A spring cylinder helps a robot's shoulder carry its load. This part closes the cylinder's rod end, takes the springs' thrust and guides the rod. Datum is the end face of the tube; "in" means into the tube.

- Tube: weldable steel, 219 mm outside, bored to 196 mm for the last 22 mm, outer edge chamfered 2 mm.
- Two nested springs end 20 mm in. They measure 148/190 and 104/134 mm inside/outside, and the inner one must be kept central.
- Rod: 40 mm, sliding 194 mm in a bronze bush 40 × 50 × 30.
- The rod's eye has a shank of 52 × 36 mm, whose end stops 15 mm outside the datum in service. With the cylinder off the robot it must land on this part and hold the springs in.

Thrust is 11 to 20.1 kN, outward. Air displaced by the rod must escape. 300 a year, for factory halls.

The springs push this part out of the tube, so its joint must carry the full 20.1 kN. I weld it. A 2 mm chamfer on the flange meets the tube's own to form the groove; with a 2 mm throat the seam sees 20,100 / (π × 219 × 2) = 15 MPa. That calls for a weldable steel, S355, and every surface is round, so it is turned.

A 195.8 mm spigot centres the head in the tube, and its face seats both springs 20 mm in. A raised boss of 101 mm keeps the inner spring central with 1.5 mm of play all round.

The bush is pressed in from inside against a shoulder, beyond which the bore narrows to 42 mm. The outer face stands 10 mm past the tube: 5 mm short of the eye in service, and a landing for it off the robot. A 6 mm vent at 34 mm radius opens beside the eye's shank, so it stays free.

The part in FreeCAD (millimetres):

```python
"""Balancer head. The datum, the tube's end face, lies at z = 394; +z points out of the tube."""

import math
import FreeCAD as App
import Part
from FreeCAD import Vector

LEAD = 0.5
SHELL_R = 109.5
SHELL_SEAT_R = 98
SHELL_Z = (-284, 394)
SPRING_Z = (-234, 374)
PIN_R = 20
BUSH_R = 25
BUSH_L = 30
EYE_SHANK = 81
EYE_Z = 490  # centre of the rod's eye in service, with the rod furthest in
SPIGOT_R, SPIGOT_L, HEAD_FACE_Z = 50.5, 10, SHELL_Z[1] + 10
ROD_END = EYE_Z - EYE_SHANK
BUSH_Z = SPRING_Z[1] - SPIGOT_L
SHELL_HEAD = [(BUSH_R, BUSH_Z, -1), (SPIGOT_R, BUSH_Z, -2), (SPIGOT_R, SPRING_Z[1]), (SHELL_SEAT_R - 0.1, SPRING_Z[1], -1), (SHELL_SEAT_R - 0.1, SHELL_Z[1]), (SHELL_R, SHELL_Z[1], -2),
              (SHELL_R, HEAD_FACE_Z, -2), (PIN_R + 1, HEAD_FACE_Z, -LEAD), (PIN_R + 1, BUSH_Z + BUSH_L), (BUSH_R, BUSH_Z + BUSH_L)]


def chamfered(points):
    """The corners with each chamfer written out as two."""
    out = []
    for k, p in enumerate(points):
        if len(p) > 2 and p[2] < 0:
            for q in (points[k - 1], points[(k + 1) % len(points)]):
                share = -p[2] / math.hypot(q[0] - p[0], q[1] - p[1])
                out.append((p[0] + (q[0] - p[0]) * share, p[1] + (q[1] - p[1]) * share))
        else:
            out.append(p)
    return out


def turned(section):
    points = [Vector(p[0], 0, p[1]) for p in chamfered(section)]
    face = Part.Face(Part.makePolygon(points + points[:1]))
    return face.revolve(Vector(0, 0, 0), Vector(0, 0, 1), 360)


HEAD_VENT = (0, -34, 6)

head = turned(SHELL_HEAD)
vent = Part.makeCylinder(HEAD_VENT[2] / 2, ROD_END - BUSH_Z, Vector(HEAD_VENT[0], HEAD_VENT[1], BUSH_Z))

result = head.cut(vent)
Part.show(result)
```
